This part joins a vent's moulded duct to a car's air duct and closes the open bearings of a shut-off flap. Datum is the duct's centre at its end face, where the flap's 4 mm shaft lies. The duct is 50.7 mm inside along the shaft and 43.9 mm across. Its outside lies 27.5 mm outboard and 24.1 mm to each side across the shaft. Screw bosses stand 29.5 mm to each side. Outboard, the shaft runs in a bush 6 mm square and 2 mm thick, starting 25.4 mm out. Inboard, a lever sweeps from 28.1 mm outward. The open flap reaches 23 mm upstream. A 4 mm foam seal lies 26 mm upstream, against a car rim 54 x 47 mm outside. At least 1,500 mm² must stay open at up to 250 Pa. One design serves left and right, turned half round; 120,000 a year.

The load is only air pressure and a squeezed seal, so this is a PC-ABS moulding with 2 mm walls and 0.6 degrees of draft. It parts under the flange, and one core forms the inside.

The tube continues the duct's bore. At its far end the floor turns inward and makes a land 4.5 mm wide, wider than the foam is thick. The opening left is 45.3 x 38.5 mm, about 1,730 mm² with its rounded corners. The floor's inner face lies 24 mm from the shaft, 1 mm beyond the open flap.

A 4 mm flange carries two ears with 3.4 mm screw holes. A lip 3 mm high locates the part round three sides of the duct with about 0.1 mm of play. The inboard side has neither flange nor lip: its plain wall ends 27.4 mm out, 0.7 mm short of the lever.

Half a 4.25 mm bearing and half a square pocket close round the shaft and its bush. The shape is symmetrical across the shaft, so it serves both sides.

The model, in FreeCAD:

```python
"""Inlet."""

import FreeCAD as App
import Part
from FreeCAD import Vector
from math import radians, tan

WALL = 2
DRAFT = 0.6
PLAY = 0.25
SLOPE = tan(radians(DRAFT))
CLEAR = 3.4
BUSH = 6
BUSH_T = 2
SIDES = (1, -1)  # of the shaft
BAR_X = 17.5
RIM_Z = -3.7
FLAP_Z = -65
INLET_L = 26
DUCT_X = 69.5
THROAT_Y = 22.6
FLAP_SHAFT = 4
FLANGE_T = 4
LIP_H = 3
LAND = 4.5
INLET_SCREW_Y = 29.5


def block(x0, x1, y0, y1, z0, z1, draft=DRAFT):
    """A block with this plan at z0, which narrows toward z1."""
    narrowing = abs(z1 - z0) * tan(radians(draft))
    (low, a), (high, b) = sorted([(z0, 0), (z1, narrowing)])
    # a wedge narrows along its Y axis, so it is stood up afterwards
    wedge = Part.makeWedge(
        x0 + a, low, -y1 + a, -y1 + b, x0 + b,
        x1 - a, high, -y0 - a, -y0 - b, x1 - b,
    )
    return wedge.rotated(Vector(0, 0, 0), Vector(1, 0, 0), 90)


def inset(z):
    """How far the draft has moved the duct's walls in at this depth."""
    return (RIM_Z - z) * SLOPE


MOUTH = ((DUCT_X - BAR_X) / 2 - inset(FLAP_Z), THROAT_Y - inset(FLAP_Z))  # half sizes of the duct at the flap
INLET_END = [v + WALL - (INLET_L - FLANGE_T) * SLOPE for v in MOUTH]

(x, y), (end_x, end_y) = MOUTH, INLET_END

upper, lower = [block(-x - WALL, x + WALL, -y - WALL, y + WALL, -FLANGE_T, z) for z in (0, -INLET_L)]
inlet = upper.fuse(lower)

# flange, and a lip round the throat
inlet = inlet.fuse(block(-x + 2, x + 2 * WALL, -y - 2 * WALL, y + 2 * WALL, -FLANGE_T, LIP_H))
inlet = inlet.cut(block(-x - 3, x + WALL + 0.3, -y - WALL - 0.3, y + WALL + 0.3, 0, LIP_H, 0))
r = 4
top_r = r - FLANGE_T * SLOPE
profile = Part.makePolygon([
    Vector(-r, -INLET_SCREW_Y, -FLANGE_T),
    Vector(r, -INLET_SCREW_Y, -FLANGE_T),
    Vector(top_r, -INLET_SCREW_Y, 0),
    Vector(-top_r, -INLET_SCREW_Y, 0),
    Vector(-r, -INLET_SCREW_Y, -FLANGE_T),
])
bar = Part.Face(profile).extrude(Vector(0, 2 * INLET_SCREW_Y, 0))
end = Part.makeCone(r, top_r, FLANGE_T, Vector(0, INLET_SCREW_Y, -FLANGE_T), Vector(0, 0, 1), 180)
flange = bar.multiFuse([end, end.rotated(Vector(0, 0, 0), Vector(0, 0, 1), 180)]).removeSplitter()
inlet = inlet.fuse(flange).removeSplitter()

inlet = inlet.cut(block(-x, x, -y, y, 0, WALL - INLET_L))
opening = block(LAND - end_x, end_x - LAND, LAND - end_y, end_y - LAND, 0, -INLET_L, 0)
opening = opening.makeFillet(3, [e for e in opening.Edges if e.BoundBox.ZLength > 1])
inlet = inlet.cut(opening)

inlet = inlet.cut(block(x - 1, x + BUSH_T + 0.1, -BUSH / 2, BUSH / 2, -BUSH / 2, 0, 0))
shaft = Part.makeCylinder((FLAP_SHAFT + PLAY) / 2, 4, Vector(-x - 3, 0, 0), Vector(1, 0, 0))
inlet = inlet.cut(shaft)

for s in SIDES:
    screw = Part.makeCylinder(CLEAR / 2, 2 * FLANGE_T, Vector(0, s * INLET_SCREW_Y, -FLANGE_T))
    inlet = inlet.cut(screw)

result = inlet.removeSplitter()
Part.show(result)
```
